Safety catch that keeps a swinging crane head from being lifted off its mast. Datum: the mast's axis at the underside of the mast's cap.

- Cap: 400 mm across, on a pipe 355.6 mm across.
- Mounting face: the plumb front of a plate, 298 mm behind the axis.
- Two M20 bolts pass through that plate, 50 mm either side of the middle and 42 mm below the datum.
- In normal running the catch circles the mast without touching pipe or cap.
- It goes in after the head has been lowered over the cap.
- Load: 7.2 kN at the cap's rim, only in an accident.
- 200 a year; indoors.

The catch has to reach under the rim from a face nearly 100 mm away. A 110 × 70 × 12 mm angle does this without welding, so it can be bolted in after the head is in place.

The 110 mm leg ends 188 mm from the axis. It overlaps the rim by 12 mm and clears the pipe by 10 mm. Its holes are 39 mm below the top face, which leaves a 3 mm running gap under the cap.

Bending of the upright leg at its bolt holes sets the strength. At 170 mm long and 12 mm thick, less the two holes, its modulus is 3,024 mm³, and the worst lever is 104 mm. The 7.2 kN gives 248 MPa, and S355 yields near 10 kN. The length also takes both bolts, with 35 mm beyond each hole centre.

The angle is sawn from stock and drilled 22 mm.

The model, in CadQuery:

```python
"""Restraint angle.

The origin is the middle of the heel, on the mounting face: 298 behind the mast's axis and 3 below the cap's underside.
x points to the mast, z up.
"""

import cadquery as cq

UNDER_BOOM = 3660
CAP_T = 29
CAP_TOP = UNDER_BOOM - 120
BOOM_HOLE = 22  # for M20
BACK_HOLES = [(y, z) for z in (-45, -118, -191) for y in (-50, 50)]  # from the head's top
RESTRAINT_REACH, RESTRAINT_LEG, RESTRAINT_T, RESTRAINT_L = 110, 70, 12, 170
RESTRAINT_Z = CAP_TOP - CAP_T - 3 - UNDER_BOOM  # 3 under the cap's rim
RESTRAINT_HOLES = [(y, z - RESTRAINT_Z) for y, z in BACK_HOLES[-2:]]
reach = RESTRAINT_REACH
leg = RESTRAINT_LEG
wall = RESTRAINT_T
length = RESTRAINT_L
holes = RESTRAINT_HOLES
hole_d = BOOM_HOLE

angle = (
    cq.Workplane("XZ")  # without the rolled root radius
    .polyline([(0, 0), (reach, 0), (reach, -wall), (wall, -wall), (wall, -leg), (0, -leg)])
    .close()
    .extrude(length / 2, both=True)
)
bolt_holes = cq.Workplane("YZ").pushPoints(holes).circle(hole_d / 2).extrude(wall)

result = angle.cut(bolt_holes)
```
